- Clamps a bought aerator insert to a faucet's outlet, and comes off by hand for cleaning.
- Datum: the shell's upstream end.
- The outlet has a male 55/64-27 thread, 21.83 mm across, reaching 4.5 mm into the shell.
- On the outlet's end lies a 20.5 mm rubber washer, 1.6 mm thick when squeezed. Then comes the insert: a 20.5 mm flange 3 mm thick, and an 18.5 mm body that ends 8 mm from the flange's upstream face.
- The insert has its own stop, which sets the washer's squeeze.
- If the outlet clogs, the line's 8.6 bar can push on the full 20.5 mm.
- Limescale, detergent and knocks from pots.
- 20,000 a year.

Stacked up, thread, washer and flange put the insert's ledge at 4.5 + 1.6 + 3 = 9.1 mm. The shell is bored to 20.9 mm down to that depth and to 18.7 mm beyond it, so the ledge catches the flange. At 14.5 mm long, the shell covers the insert's end by 0.4 mm and guards it from knocks.

I turn it from CW617N bar, polished and chromed. Outside, a 24 mm band 3 mm high gives the fingers a hold, and a taper runs down to 21.5 mm.

A clogged outlet pushes with 0.86 × π/4 × 20.5² = 284 N, only about 5 MPa in the wall at the ledge. The slim outline has a price: at the inner end of the 6 mm thread the wall is 0.76 mm, and a hard knock could dent it.

CAD program (CadQuery, mm):

```python
"""Aerator shell."""

import cadquery as cq

edge = 0.5
play = 0.1
gasket_squeezed = 1.6
shell_d, shell_end_d, shell_band, shell_h = 24, 21.5, 3, 14.5
aerator_thread = 21.83
tip_thread = 4.5
shell_bore = 20.9
shell_tapped = 6
insert_d = 18.5
insert_flange = 3

shell = (
    cq.Workplane("XZ")
    .polyline([(0, 0), (shell_d / 2, 0), (shell_d / 2, shell_band), (shell_end_d / 2, shell_h), (0, shell_h)])
    .close()
    .revolve(360, (0, 0), (0, 1))
    .faces("|Z")
    .edges()
    .chamfer(edge / 2)
)
shell = (
    shell.faces("<Z")
    .workplane(origin=(0, 0, 0))
    .cboreHole(shell_bore, aerator_thread, shell_tapped, tip_thread + gasket_squeezed + insert_flange)
)
shell = shell.faces("<Z").workplane(origin=(0, 0, 0)).hole(insert_d + 2 * play)

result = shell
```
